This pin joins the frame of a dog-leash clip to its swivelling eye. Measure from the underside of the head, which sits inside the frame.
- Frame: 5.1 mm hole, 6.6 mm long. The head's seat is flat for 6.3 mm, then rises at both sides in a 1.3 mm radius.
- Next come a 0.8 mm washer, the eye (5.5 mm long, 5.1 mm hole) and two more 0.8 mm washers, all turning freely.
- A steel ring, 1.5 mm thick, is squeezed shut behind them to a 3.2 mm bore with 0.3 mm edge radii.
- End play of the stack: 0.1 to 0.5 mm.
- Pull along the pin: 4 kN.
- The strap passes beyond 21 mm.
- Rain and mud, no oil.
- Yearly need: 100,000.

The ring's 3.2 mm bore sets the weakest section: 4,000 N / 8.04 mm² = 497 MPa. Soft stainless would stretch there, so the pin is 420, cold headed, hardened and passivated.

The shank is 5 mm, for the 5.1 mm holes. The parts and the ring add up to 16.0 mm. I turn the groove from 14.75 to 16.35 mm, which leaves 0.35 mm of play, and give its roots the ring's 0.3 mm radius so that the neck has no sharp notch.

Beyond the groove, 2.6 mm of tail holds the ring: 4,000 / (π × 3.2 × 2.6) = 153 MPa in shear. It ends at 18.95 mm, short of the strap, with a 0.8 mm rounded edge.

The head is 7.3 mm across and 2.3 mm high. Its lower edge is rounded by 0.5 mm to clear the seat's rising corners, and its top is chamfered.

The model, in FreeCAD:

```python
"""Swivel pin."""

import FreeCAD as App
import Part
from FreeCAD import Vector

BOSS_L = 6.6
PIN_D, PIN_TAIL, PIN_END_R = 5, 2.6, 0.8
PIN_HEAD_D, PIN_HEAD_H, PIN_RIM, PIN_FACE_D, PIN_EDGE_R = 7.3, 2.3, 1.1, 4.4, 0.5
GROOVE_D, GROOVE_W, GROOVE_R = 3.2, 1.6, 0.3            # the collar is squeezed shut in it
WASHER_T = 0.8
COLLAR_T = 1.5
END_PLAY = 0.3
EYE_HUB_L = 5.5
EYE_Y = WASHER_T
THRUST_Y = EYE_Y + EYE_HUB_L
COLLAR_Y = THRUST_Y + 2 * WASHER_T + END_PLAY
GROOVE_Z = BOSS_L + COLLAR_Y + (COLLAR_T - GROOVE_W) / 2
PIN_L = GROOVE_Z + GROOVE_W + PIN_TAIL


def circle_at(shape, radius, z):
    """The circular edges of the given radius at height z."""
    return [
        e for e in shape.Edges
        if isinstance(e.Curve, Part.Circle)
        and abs(e.Curve.Radius - radius) < 1e-4
        and abs(e.Curve.Center.z - z) < 1e-4
    ]


face = Part.makeCone(PIN_FACE_D / 2, PIN_HEAD_D / 2, PIN_HEAD_H - PIN_RIM, Vector(0, 0, -PIN_HEAD_H))
rim = Part.makeCylinder(PIN_HEAD_D / 2, PIN_RIM, Vector(0, 0, -PIN_RIM))
shank = Part.makeCylinder(PIN_D / 2, PIN_L)

rim = rim.makeFillet(PIN_EDGE_R, circle_at(rim, PIN_HEAD_D / 2, 0))
shank = shank.makeFillet(PIN_END_R, circle_at(shank, PIN_D / 2, PIN_L))
pin = face.multiFuse([rim, shank]).removeSplitter()

groove = Part.makeCylinder(PIN_D, GROOVE_W, Vector(0, 0, GROOVE_Z)).cut(
    Part.makeCylinder(GROOVE_D / 2, GROOVE_W, Vector(0, 0, GROOVE_Z))
)
groove = groove.makeFillet(
    GROOVE_R,
    circle_at(groove, GROOVE_D / 2, GROOVE_Z) + circle_at(groove, GROOVE_D / 2, GROOVE_Z + GROOVE_W),
)

result = pin.cut(groove)
Part.show(result)
```
